- Lower half of a clamp under a spraying drone, where four skid braces meet. A radar hangs from it.
- Datum: centre of the cross, in the plane of the tube axes; x forward, z up.
- Tubes: 16 mm outside, 1 mm wall, at 35.2° either side of the x axis, fore and aft. Their ends stop 22 mm from the centre.
- Upper half: eight 3.5 mm thread-forming screws come down through it, 56 mm out along each tube and 13.5 mm to either side.
- Radar: 265 g, 72 mm across, its top at z = -12. Three M4 screws pass from above at (±29, 0) and (0, -29).
- A hard landing pulls each tube outward with about 270 N.
- Wet, muddy, 0 to 45 °C; 8,000 a year.

Four tube seats, eight screw posts and three radar posts make this a natural moulding. PA6-GF30 is stiff enough to keep the screws tight and needs no paint.

Each seat is a half shell with a 3 mm wall. The joint face stops 0.3 mm short of the tubes' middle, so the screws squeeze the tubes before the halves can touch. Two screws at an estimated 0.5 kN each press a tube with 1 kN. With friction of 0.2 on both sides that holds 400 N, against the 270 N of a landing. Nylon creeps, so this grip must be tested after heat and time.

The screw posts are 10.7 mm deep with 2.8 mm pilots. Three posts, 10.5 mm across, reach down 12 mm to the radar. If they ended at the joint face, its 0.6 mm gap would part them from the upper half's posts, and the radar screws would bend the web instead of pressing on solid columns. So these three posts rise 0.5 mm above the joint face; the last 0.1 mm is left for the squeeze on the tubes. Thin tubes can use up that 0.1 mm, and the posts then take part of the screws' force, so the grip test must include such tubes. A 2.7 mm web ties seats and posts together.

CAD program (CadQuery, mm):

```python
"""Lower cross clamp."""

import math
import cadquery as cq

LEG_TOP = (170, 141)
LEG_KINK = 278
SKID_CORNER = 334
SKID_Y = 210
PAD_D = 35
SKID_Z = PAD_D / 2
BRACE_D = 16
BRACE_Z = 160
BRACE_START = 22
CLAMP_GAP, CLAMP_WALL, HUB_POST = 0.6, 3, 12
HUB_POSTS = [(-29, 0), (29, 0), (0, -29)]
POST_RISE = 0.5  # of the radar posts above the joint face
SIDES = (-1, 1)


def sin(degrees):
    return math.sin(math.radians(degrees))


def cos(degrees):
    return math.cos(math.radians(degrees))


def tan(degrees):
    return math.tan(math.radians(degrees))


LEG_FOOT = cq.Vector(SKID_CORNER, SKID_Y, SKID_Z)
LEG_WAY = (cq.Vector(*LEG_TOP, LEG_KINK) - LEG_FOOT).normalized()
BRACE_END = LEG_FOOT + LEG_WAY * ((BRACE_Z - SKID_Z) / LEG_WAY.z)
BRACE_ANGLE = math.degrees(math.atan2(BRACE_END.y, BRACE_END.x))
BRACE_ANGLES = [BRACE_ANGLE, 180 - BRACE_ANGLE, 180 + BRACE_ANGLE, -BRACE_ANGLE]
HUB_SCREWS = [(56 * cos(a) - s * 13.5 * sin(a), 56 * sin(a) + s * 13.5 * cos(a)) for a in BRACE_ANGLES for s in SIDES]
HUB_GATE = (HUB_SCREWS[1][0], HUB_SCREWS[1][1] + 5.2)


def mirrored(half):
    """An outline, or a set of spots, from its left half."""
    return [*half, *[(x, -y) for x, y in reversed(half)]]


def pegs(spots, diameter, z0, z1, draft):
    """Round bosses that have their diameter at z0 and narrow toward z1."""
    height = abs(z1 - z0)
    peg = cq.Solid.makeCone(
        diameter / 2,
        diameter / 2 - height * tan(draft),
        height,
        cq.Vector(0, 0, z0),
        cq.Vector(0, 0, z1 - z0),
    )
    return cq.Workplane("XY").pushPoints(spots).eachpoint(peg)


def turned(profile, angle):
    """A profile of (radius, distance) revolved about a line that lies in the floor at that angle."""
    return (
        cq.Workplane("XZ")
        .polyline([(d, -r) for r, d in profile])
        .close()
        .revolve(360, (0, 0, 0), (1, 0, 0))
        .rotate((0, 0, 0), (0, 0, 1), angle)
    )


PILOT = 2.8  # holes for the 3.5 mm thread-forming screws


def saddle(diameter, start, end, angle):
    r = diameter / 2 + CLAMP_WALL
    return turned([(0, start - 4), (r, start), (r, end), (0, end + 4)], angle)


def brace_socket(floor, angle):
    return turned([(0, floor - 3), (BRACE_D / 2, floor), (BRACE_D / 2, 80), (0, 80)], angle)


corners = mirrored([(58, 24), (28, 48), (0, 36), (-28, 48), (-58, 24)])
plate = (
    cq.Sketch()
    .polygon([*corners, corners[0]])
    .vertices("not (<X or >X or <Y or >Y)")
    .fillet(20)
    .reset()
    .vertices("<X or >X or <Y or >Y")
    .fillet(6)
    .reset()
)

half = cq.Workplane("XY").placeSketch(plate).extrude(3, taper=3)
for angle in BRACE_ANGLES:
    half = half.union(saddle(BRACE_D, BRACE_START - 3, 68, angle))

# gate pad
half = half.union(
    cq.Workplane("XY", origin=(HUB_GATE[0], HUB_GATE[1] - 1, 0)).box(2.6, 2, 2.6, centered=(True, True, False))
)

half = half.union(pegs(HUB_SCREWS, 9.5, 0, 11, 2)).cut(pegs(HUB_SCREWS, PILOT, 0, 11, 0.5))
half = half.union(pegs(HUB_POSTS, 10.5, 0, HUB_POST, 1.5))
for angle in BRACE_ANGLES:
    half = half.cut(brace_socket(BRACE_START, angle))

half = half.intersect(
    cq.Workplane("XY", origin=(0, 0, CLAMP_GAP / 2)).box(200, 200, 50, centered=(True, True, False))
)
half = half.union(pegs(HUB_POSTS, 10.5, 1, CLAMP_GAP / 2 - POST_RISE, 1.5))  # the upper half's posts bear here
half = half.cut(pegs(HUB_POSTS, 4.8, CLAMP_GAP / 2 - POST_RISE, HUB_POST, 0.5))

result = half.mirror("XY")
```
